Design the shaft that carries the saw's 800 mm blade at one end and its belt pulley at the other. Measure from the pulley's outer face:

- pulley hub: 0 to 100 mm, bore 49.96 mm with a 14 mm keyway, belts centred at 41; an end plate and M12 bolt press it against the bearing's ring
- bearing units for a 50 mm shaft: centred at 119 and 745
- blade flange: bore 49.96 mm, from 766 to its floor at 808, with a 16 mm cross pin at 787
- blade: at 832

It carries 205 N m at 1,126 rpm. Take 4.6 kN of belt pull and 600 N at the blade. Someone changing the blade must be able to stop the shaft with a bar through a 16 mm hole at 617, where a plate lies 57 mm from the axis. Wet grit; 120 a year.

Both bearings, the pulley and the flange suit one diameter, so the shaft is a length of 50 mm ground C45 bar, 807 mm long, with nothing turned along its middle.

The belts load it most. At the pulley-side bearing, 4.6 kN × 78 mm / 12,270 mm³ gives 29 MPa. The 16 mm hole for the bar halves the section, but it lies where bending has fallen to about 115 N m: some 20 MPa, before the hole's own stress peak.

The two hubs are 0.04 mm under size and are warmed and shrunk on. The last 5 mm at each end is eased by the same 0.04 mm, so they start straight. The key's slot is 56 mm long, centred under the belts. That end is tapped M12 and stops 0.5 mm inside the pulley's face, so the end plate clamps the pulley and not the shaft. The far end stops on the flange's floor, which sets the blade's position.

The part in OpenSCAD (millimetres):

```openscad
// Arbor. z = 0 is its left end, which takes the pulley and lies 0.5 mm inside the pulley's outer face.
//
// Names with _Y, and the y of ARBOR_LOCK, are places across the machine, where that face lies at 417.

$fn = 96;

SLIDE_FIT = 0.04;  // off the shaft's ends, where the warmed hubs start
PITCH = 1.75;  // M12
KEY = [14, 5.5];  // DIN 6885: width, depth in the shaft
PIVOT_BEARING_W = 23;  // of the shaft that drives this one
UPRIGHT_Y = 200;  // the left one
END_GAP = 0.5;
HOUSING_SEAT = 7;
SHAFT_D = 50;
SHAFT_LEAD = 0.5;
HUB_LEAD = 5;
GROOVE_PITCH = 19;
GROOVE_EDGE = 12.5;
GROOVES = 4;
PULLEY_W = (GROOVES - 1) * GROOVE_PITCH + 2 * GROOVE_EDGE;
LARGE_NOSE = 18;
SMALL_NOSE = 5;
FIRST_BELTS_Y = UPRIGHT_Y + HOUSING_SEAT + PIVOT_BEARING_W + LARGE_NOSE;
SECOND_BELTS_Y = FIRST_BELTS_Y + PULLEY_W + SMALL_NOSE;
SHAFT_END_Y = SECOND_BELTS_Y + PULLEY_W;
PULLEY_KEY_L = 56;
COUNTER_KEY = PULLEY_W / 2;  // from the left end
BLADE_Y = -415;
BLADE_CORE = 4.5;
FLANGE_FLOOR = 22;
CROSS_PIN_D = 16;
CROSS_PIN_Z = 43;
ARBOR_Y = [SHAFT_END_Y - END_GAP, BLADE_Y + BLADE_CORE / 2 + FLANGE_FLOOR];
ARBOR_L = ARBOR_Y[0] - ARBOR_Y[1];
ARBOR_LOCK = [16, -200];  // diameter and y of the hole for a tommy bar, which rests on the nose plate while the blade's nut is turned
END_HOLE = [12, 28];  // thread, depth

// A blind tapped hole on the axis, from the drill's point to its mouth at z = 0.
function tapped(d, depth) =
    let (core = (d - PITCH) / 2, floor_z = depth + 3 * PITCH)
    [[0, floor_z + 0.6 * core], [core, floor_z], [core, depth], [d / 2, depth], [d / 2, 0]];

// The tight stretch keeps its size, for bearings and shrunk hubs; the ends are eased, so that the hubs start straight.
function shaft_profile(length, tight) =
    let (r = (SHAFT_D - SLIDE_FIT) / 2, seat = SHAFT_D / 2)
    [
        [r - SHAFT_LEAD, 0], [r, SHAFT_LEAD],
        [r, tight[0]], [seat, tight[0]], [seat, tight[1]], [r, tight[1]],
        [r, length - SHAFT_LEAD], [r - SHAFT_LEAD, length]
    ];

module shaft_keyway(d, middle, length) {
    translate([d / 2 - KEY[1], 0, middle])
        rotate([90, 0, 90])
            linear_extrude(d)
                hull()
                    for (side = [-1, 1])
                        translate([0, side * (length - KEY[0]) / 2])
                            circle(d = KEY[0]);
}

// A length of ground shafting; z = 0 is its left end.
module ground_shaft(length, key, tight) {
    difference() {
        rotate_extrude()
            polygon(concat(tapped(END_HOLE[0], END_HOLE[1]), shaft_profile(length, tight), [[0, length]]));
        shaft_keyway(SHAFT_D, key, PULLEY_KEY_L);
    }
}

ARBOR_SPAN = [HUB_LEAD, ARBOR_L - HUB_LEAD];
ARBOR_HOLES = [
    [CROSS_PIN_D, ARBOR_L - CROSS_PIN_Z + FLANGE_FLOOR],
    [ARBOR_LOCK[0], ARBOR_Y[0] - ARBOR_LOCK[1]]
];  // diameter, z

difference() {
    ground_shaft(ARBOR_L, COUNTER_KEY, ARBOR_SPAN);
    for (hole = ARBOR_HOLES)
        translate([0, 0, hole[1]])
            rotate([0, 90, 0])
                cylinder(d = hole[0], h = 2 * SHAFT_D, center = true);
}
```
